A floor robot swings its side brush out on an arm with a toothed sector: module 0.8, 40 teeth, 3 mm thick. This pinion drives the sector at a centre distance of 22 mm. With heights taken from the sector's underside, it is carried by a torque limiter, 7 mm across and knurled outside, that reaches from -1.2 to +3.8 mm and slips at 0.06 N m; a retaining clip lies below -1.3 mm. During assembly, while the cover underneath is off, the pinion must also keep the arm, about 1 N, from dropping out. The yearly number is 500,000, and the place is dusty and unlubricated.

A 22 mm centre distance with a 40-tooth sector of module 0.8 leaves 15 teeth for the pinion. I mould it in acetal, which runs dry against the sector.

The limiter caps the load. At 0.06 N m the tooth force is 0.06/0.006 = 10 N, and the root stress about 10/(3 × 0.8 × 0.29) = 14 MPa, which is low for acetal.

The limiter's knurl bites into a 6.94 mm bore over the full 5 mm length. From bore to tooth root 1.5 mm of wall remains, enough to hold the press fit.

The teeth are 4.1 mm long, so they cover the 3 mm sector with some height to spare. Below them is a flange 0.9 mm thick and 13.7 mm across. It reaches 1.6 mm under the sector's teeth, with a gap of 0.3 mm: in use it does not rub, but if the arm sinks it lands there and stays in the robot.

CAD program (CadQuery, mm):

```python
"""Swing pinion, drawn upside down: z runs downward from its top, which lies 3.8 above the sector's underside.
Its flange reaches under the sector, and keeps the arm in the chassis while the bottom cover is off."""

import math
import cadquery as cq


def polar(radius, angle):
    return radius * math.cos(math.radians(angle)), radius * math.sin(math.radians(angle))


SECTOR_MODULE = 0.8
SWING_TEETH = 15


def gear(module, teeth, thinned=0.04, tip=1.0, root=1.25):
    """Involute teeth of 20 degrees, the first on +x."""
    pitch = module * teeth / 2
    base, outside, inside = pitch * math.cos(math.radians(20)), pitch + tip * module, pitch - root * module
    involute = lambda r: math.tan(math.acos(base / r)) - math.acos(base / r)
    half = lambda r: math.degrees((math.pi * module / 2 - thinned) / (2 * pitch) + involute(pitch) - involute(max(r, base)))
    middle = (base + outside) / 2
    outline = cq.Workplane("XY")
    for k in range(teeth):
        at = lambda r, side: polar(r, 360 * k / teeth + side * half(r))
        outline = outline.lineTo(*at(inside, -1)) if k else outline.moveTo(*at(inside, -1))
        outline = (
            outline.lineTo(*at(base, -1))
            .threePointArc(at(middle, -1), at(outside, -1))
            .lineTo(*at(outside, 1))
            .threePointArc(at(middle, 1), at(base, 1))
            .lineTo(*at(inside, 1))
        )
    return outline.close()


LIMITER = (7, 5)

pinion = (
    gear(SECTOR_MODULE, SWING_TEETH)
    .extrude(4.1)
    .faces(">Z")
    .workplane(origin=(0, 0, 0))
    .circle(6.85)
    .extrude(LIMITER[1] - 4.1)
    .faces(">Z")
    .workplane(origin=(0, 0, 0))
    .hole(LIMITER[0] - 0.06)
)

result = pinion
```
